Each handle of a period-style faucet ends in a white, gently domed button. It is purely a trim piece, but it is in full view and gets touched and wiped daily with wet hands and household cleaners.

It sits in a metal rim: a round recess 15 mm in diameter and 0.7 mm deep, with a flat floor that has a 9 mm hole in the middle. The recess floor is the datum. Nothing limits the button in front, though it should stand only slightly proud, so that it does not catch a cloth. It stays in its rim for life. The yearly need is 40,000.

The button must stay white when wiped and must hide a 9 mm hole. Melamine is white right through, hard and resistant to household cleaners, and at 40,000 a year it can be pressed in a multi-cavity mould.

The diameter is 14.6 mm, which leaves 0.2 mm a side in the recess for size spread and adhesive. The back is flat, so the bond has the whole ring of floor outside the hole.

The straight edge is 1.2 mm high: 0.7 mm sits in the recess and 0.5 mm shows. From there the face rises another 0.8 mm to a shallow crown, 2 mm thick in all. The mould parts at the top of the straight edge, where the piece is still at its widest, so neither half has an undercut.

CAD program (OpenSCAD, mm):

```openscad
// Button.

$fn = 96;

BUTTON_D = 14.6;
BUTTON_EDGE = 1.2;
BUTTON_H = 2;

r = BUTTON_D / 2;
rise = BUTTON_H - BUTTON_EDGE;
crown_r = (r^2 + rise^2) / (2 * rise);
crown_angle = asin(r / crown_r);
crown_steps = 24;

// Crown arc, from the rim up to the axis
crown = [
    for (i = [0 : crown_steps])
        let (a = crown_angle * (1 - i / crown_steps))
        [crown_r * sin(a), BUTTON_H - crown_r * (1 - cos(a))]
];

rotate_extrude()
    polygon(concat([[0, 0], [r, 0]], crown));
```
